- Spacer between a steel side plate and a stack of four microswitches in a breaker mechanism.
- It holds the first switch 6 mm off the plate, so that the stack lies under the lever that presses it.
- The switch's face is 30 × 23 mm with 6.5 mm corner radii.
- Two M3 screws, 60 mm long, clamp stack and spacer to the plate. From the face's centre they lie at (-11.1, +5.15) and (+11.1, -5.15) mm.
- The switches carry 220 V DC and have bare terminals near the plate.
- The screws must stay tight for 10,000 operations between -25 and +40 °C.
- 1,500 a year.

Two needs pick the material: it must insulate, and it must not creep under the screws. A soft thermoplastic would slowly relax and loosen the stack; steel would bring earth right up to the switch. Glass-epoxy laminate does both jobs.

It comes as flat 6 mm sheet, so the required thickness needs no machining. Only the outline and two holes are milled, which at 1,500 a year needs no mould.

The outline repeats the switch's face, 30 × 23 mm with 6.5 mm corners. This supports the whole switch, and nothing sticks out beside the terminals. The 3.4 mm holes clear the M3 screws.

CAD program (FreeCAD, mm):

```python
"""Switch pad."""

import FreeCAD as App
import Part
from FreeCAD import Vector

CLEARANCE_HOLE = {3: 3.4, 4: 4.5, 5: 5.5, 6: 6.6, 8: 9}
SWITCH_SIZE = (30, 23)
SWITCH_R, SWITCH_PAD_T = 6.5, 6
SWITCH_HOLES = [(-11.1, 5.15), (11.1, -5.15)]


pad = Part.makeBox(
    SWITCH_PAD_T, *SWITCH_SIZE, Vector(0, -SWITCH_SIZE[0] / 2, -SWITCH_SIZE[1] / 2)
)
corners = [e for e in pad.Edges if e.BoundBox.XLength > SWITCH_PAD_T / 2]
pad = pad.makeFillet(SWITCH_R, corners)

for y, z in SWITCH_HOLES:
    pad = pad.cut(
        Part.makeCylinder(
            CLEARANCE_HOLE[3] / 2, SWITCH_PAD_T + 2, Vector(-1, y, z), Vector(1, 0, 0)
        )
    )

result = pad
Part.show(result)
```
